An operator pulls a bin of rejected springs out of a machine, often with gloves on. This part is what he takes hold of.

Datum: the bin's flat front, 400 mm wide and 1.9 mm thick, at the grip's height of 482 mm above the ground.
- A wire guard 8 mm deep covers that front. Its 4 mm upright wires stand 40, 120 and 200 mm to each side of the middle. Cross wires run 22 mm below and 58 mm above the grip's height. The part must reach the sheet between them.
- Both hands should fit side by side.
- Someone will tug at it while the bin is locked: allow 300 N at the middle.
- It is fixed for good and painted.
- No sharp ends or corners.
- 20 a year.

A single bent tube gives a round grip without ends to catch on. It is mild steel, 22.2 mm across with a 2 mm wall, and both legs are welded straight to the sheet.

- The legs stand 340 mm apart, 170 mm from the middle. There they pass between the guard's upright wires, and the tube clears the cross wire below by 9 mm.
- The tube's centre is 76 mm out. That leaves 65 mm to the sheet and 57 mm to the guard, enough for a gloved hand.
- Bends of 40 mm radius leave 260 mm of straight grip for two hands.

Taken as a beam on two supports, 300 N at the middle gives 300 x 340 / 4 = 25,500 N mm. With a section modulus of 590 mm³ that is 43 MPa, far below yield. The thin sheet at the legs will give before the tube does.

CAD program (build123d, mm):

```python
"""Bin handle. Its ends lie on y = 0."""

from build123d import *

GRIP_D = 22.225
GRIP_WALL = 2
GRIP_W = 340
GRIP_OUT = 76
GRIP_R = 40

with BuildPart() as handle:
    with BuildLine() as middle:
        FilletPolyline((-GRIP_W / 2, 0), (-GRIP_W / 2, -GRIP_OUT), (GRIP_W / 2, -GRIP_OUT), (GRIP_W / 2, 0), radius=GRIP_R)
    with BuildSketch(Plane.XZ), Locations((-GRIP_W / 2, 0)):
        Circle(GRIP_D / 2)
        Circle(GRIP_D / 2 - GRIP_WALL, mode=Mode.SUBTRACT)
    sweep(path=middle.wire())

result = handle.part
```
